- Large blade of a non-locking pocket knife, for food, cord and wood. Edge at least 55 mm, sharpened by the owner on a flat stone.
- All positions are from the pivot centre with the blade closed: x toward the tail, y out of the handle.
- Pivot pin 2.96 mm; well 2.3 mm wide; swing 175°.
- Spring finger below: level face at y = −4.2 as far as x = 19, then rising to −1.7 at x = 45. At the tail its head stands at y = 1.5 from x = 81, and a wall rises near x = 86.
- The finger should hold the blade shut, half open and open. Its end, 4.1 mm from the pivot and 2° off square, is the open stop.
- Handle rim at y = 6.5 near x = 83; the point must lie below it. The spine may stand out to y = 17.
- A smaller blade lies below the underside, behind a 0.8 mm liner, with its spine up to y = 9.9. The thumbnail comes from that side.
- 100 N at mid-edge, which puts 850 N on stop and pivot.
- Wet food and sweat; 20,000 a year.

A long straight edge suits cord, wood and a flat stone, so this is a sheepsfoot: the spine curves down to a point at (83, 4.8), about 1.7 mm under the rim. The edge is about 63 mm long and clears the spring by more than 2 mm.

The tang is the cam. Three flats about 4.2 mm from the pivot give the three rests, and R1 corners carry the finger between them. The open flat is angled so that the finger would drive the blade 2° past its stop, which holds the shoulder firmly on the finger's end.

Closed, a kick at x = 17 lands on the finger and keeps the edge off it. An R1.2 notch beside the kick lets the stone reach the edge's heel.

The nick sits high, 40 mm from the pivot, above the smaller blade's spine.

Material is 420 stainless at 55 HRC, 2.26 mm thick. The blank is reamed and milled soft, then hardened and flat ground at 4.8° a side right up to the spine, with an 18° edge. Pressure in the bore is 850 / (3 × 2.26) = 125 MPa.

CAD program (CadQuery, mm):

```python
"""Main blade."""

from math import cos, radians, sin, tan

import cadquery as cq

SPRING_T = 2.3
PIVOT_D = 3
SIDE_PLAY = 0.04  # of each tang and spring finger between its liners
BLADE_T = SPRING_T - SIDE_PLAY
SWING, OVERDRIVE = 175, 2  # the spring would turn the blade this much further, so it holds it on its stop
TANG, TANG_R = 4.2, 1  # height of the cam closed, half open and open, and its corners
SHOULDER_X, SHOULDER_H, SHOULDER_R = 4.1, 7.9, 0.5  # square to the open face, so one wheel grinds both
KICK_X, KICK_R = 17, 1.2  # far out, where the spring is stiff enough to stop a squeezed blade
FOOT, HOLLOW = 0.8, 0.4  # closed, the spring touches only heel and kick
OPEN_LEAN = 180 - SWING - OVERDRIVE
OPEN_FACE = TANG - (TANG - TANG_R) * tan(radians(OVERDRIVE))
SPINE_SLOPE = 7
MAIN_SPINE_L, MAIN_SPINE = 40, [(60, 14), (75, 12.6)]
NOTCH_R = 1.2  # sharpening notch, which keeps the stone off the kick
EDGE_START = cq.Vector(KICK_X + KICK_R + NOTCH_R, -1.3)
MAIN_EDGE = cq.Vector(83, 4.8)
GRIND_ANGLE, GRIND_H, RUN_OUT = 4.8, 16, 6  # the flat grind runs out past spine and point
EDGE_ANGLE, EDGE_W, EDGE_STOCK = 18, 0.5, 0.1  # a side, its width, and what sharpening takes off
MAIN_NICK = ((38, 11.3), SPINE_SLOPE)
NICK_R, NICK_DEPTH, NICK_RAMP = 10, 0.9, 20


def turned(x, y, angle):
    """The point x, y turned about the origin."""
    a = radians(angle)
    return cq.Vector(x * cos(a) - y * sin(a), x * sin(a) + y * cos(a))


def blank(spine_l, spine, edge):
    """Tang, kick, notch, edge, spine and shoulder."""
    root, shoulder = (turned(SHOULDER_X, y, OPEN_LEAN) for y in (OPEN_FACE, SHOULDER_H))
    corner = (-TANG, root.y - (root.x + TANG) * tan(radians(OPEN_LEAN)))
    heel = (TANG_R - TANG + FOOT, -TANG)
    spine_end = shoulder + turned(spine_l, 0, SPINE_SLOPE)
    notch_end = EDGE_START + (edge - EDGE_START).normalized() * NOTCH_R

    outline = (
        cq.Workplane("XY", origin=(0, 0, -BLADE_T / 2))
        .moveTo(shoulder.x, shoulder.y)
        .lineTo(spine_end.x, spine_end.y)
    )
    for end in (*spine, (edge.x, edge.y)):
        outline = outline.tangentArcPoint(end, relative=False)
    return (
        outline.lineTo(notch_end.x, notch_end.y)
        .threePointArc(
            (EDGE_START.x, EDGE_START.y + NOTCH_R),
            (EDGE_START.x - NOTCH_R, EDGE_START.y),
        )
        .lineTo(KICK_X + KICK_R, KICK_R - TANG)
        .tangentArcPoint((KICK_X, -TANG), relative=False)
        .lineTo(KICK_X - FOOT, -TANG)
        .threePointArc(((heel[0] + KICK_X - FOOT) / 2, HOLLOW - TANG), heel)
        .lineTo(-TANG, -TANG)
        .lineTo(*corner)
        .lineTo(root.x, root.y)
        .close()
        .extrude(BLADE_T)
        .edges("|Z")
        .edges("<X")
        .fillet(TANG_R)
        .edges(cq.selectors.NearestToPointSelector((root.x, root.y, 0)))
        .fillet(SHOULDER_R)
    )


def bevels(edge):
    """What the wheel takes off both sides: the flat grind and the cutting edge."""
    path = edge - EDGE_START
    behind_edge = cq.Vector(EDGE_STOCK + EDGE_W, EDGE_W * tan(radians(EDGE_ANGLE)))
    past_spine = behind_edge + turned(GRIND_H, 0, GRIND_ANGLE)
    side = [
        (EDGE_STOCK, 0),
        (behind_edge.x, behind_edge.y),
        (past_spine.x, past_spine.y),
        (-EDGE_W, BLADE_T),
    ]
    other_side = [(x, -y) for x, y in reversed(side[1:])]
    return (
        cq.Workplane(cq.Plane(origin=EDGE_START, xDir=(-path.y, path.x, 0), normal=path))
        .polyline(side + other_side)
        .close()
        .extrude(path.Length + RUN_OUT)
    )


def nick_plane(crown, slope):
    """The ramp of a nail nick in the blade's underside, from its deepest point; y runs toward the edge."""
    return (
        cq.Workplane("XY", origin=(*crown, NICK_DEPTH - BLADE_T / 2))
        .transformed(rotate=(0, 0, slope))
        .transformed(rotate=(180 + NICK_RAMP, 0, 0))
    )


pivot = cq.Workplane("XY", origin=(0, 0, -BLADE_T)).circle(PIVOT_D / 2).extrude(2 * BLADE_T)
nick = nick_plane(*MAIN_NICK).center(0, NICK_R).circle(NICK_R).extrude(BLADE_T)

result = (
    blank(MAIN_SPINE_L, MAIN_SPINE, MAIN_EDGE)
    .cut(pivot)
    .cut(nick)
    .cut(bevels(MAIN_EDGE))
)
```
